- Closes the back of a toy truck's housing and keeps its two tail panels apart.
- Datum: centre line at the deck's top, in the mid-plane of the tail panels' slots. Sizes in mm.
- Tail panels: 3 thick, inner faces at ±11.5. Each has an upright slot 19.25 × 3.25, centred 23.8 up.
- Their rear edges are curved. They lie 4.5 behind the datum plane at 40 up and 1.5 behind at 46 up, and cross it at 48.
- The wall should not stand out behind that curve at the top.
- It stands on the deck. Only handling loads it.
- Yearly need: 3,000. Built by children without glue, in dry rooms.

This wall only spaces and closes, so a plain panel does the job. Laser-cut 3 mm MDF matches the slots and needs no tool.

It is 22.75 mm wide in a 23 mm gap, which leaves 0.125 mm a side. One tab 19 mm long on each edge enters the tail panels and ends flush with their outer faces. A long single tab keeps the wall from rocking in its slots.

The height is 44.5 mm. The rear face of a 3 mm wall lies 1.5 mm behind the datum plane, and the curved edges come in to that line at 46 mm. Stopping below it keeps the top edge inside the curve. The lower edge is straight and rests on the deck.

The model, in CadQuery:

```python
"""Housing rear wall, drawn flat: X runs across, Y up from the deck's top, and Z forward from the rear face, which lies 1.5 behind the datum plane."""

import cadquery as cq

BOARD = 3
HALF = BOARD / 2
PLAY = 0.25  # of a tab in its slot
EASE = PLAY / 2  # shoulders that space two panels stand back to the walls of their slots, so that board of 3 +- 0.2 goes together
WIDE_TAB = 19
DECK_TOP = 51.5
FRAME_Y = 16.5  # from the centre line to the middle of a housing side, which stands outside the tail panel
TAIL_GAP = 0.5  # between tail piece and housing side
TAIL_Y = FRAME_Y - BOARD - TAIL_GAP
REAR_WALL_TOP = 96
REAR_WALL_TAB_Z = 75.3

wall = cq.Workplane("XY").box(
    2 * (TAIL_Y - HALF - EASE), REAR_WALL_TOP - DECK_TOP, BOARD, centered=(True, False, False)
)

# A bar across the wall forms both tabs, which end flush with the panels that they enter.
tabs = (
    cq.Workplane("XY")
    .center(0, REAR_WALL_TAB_Z - DECK_TOP)
    .rect(2 * (TAIL_Y - HALF + BOARD), WIDE_TAB)
    .extrude(BOARD)
)

result = wall.union(tabs)
```
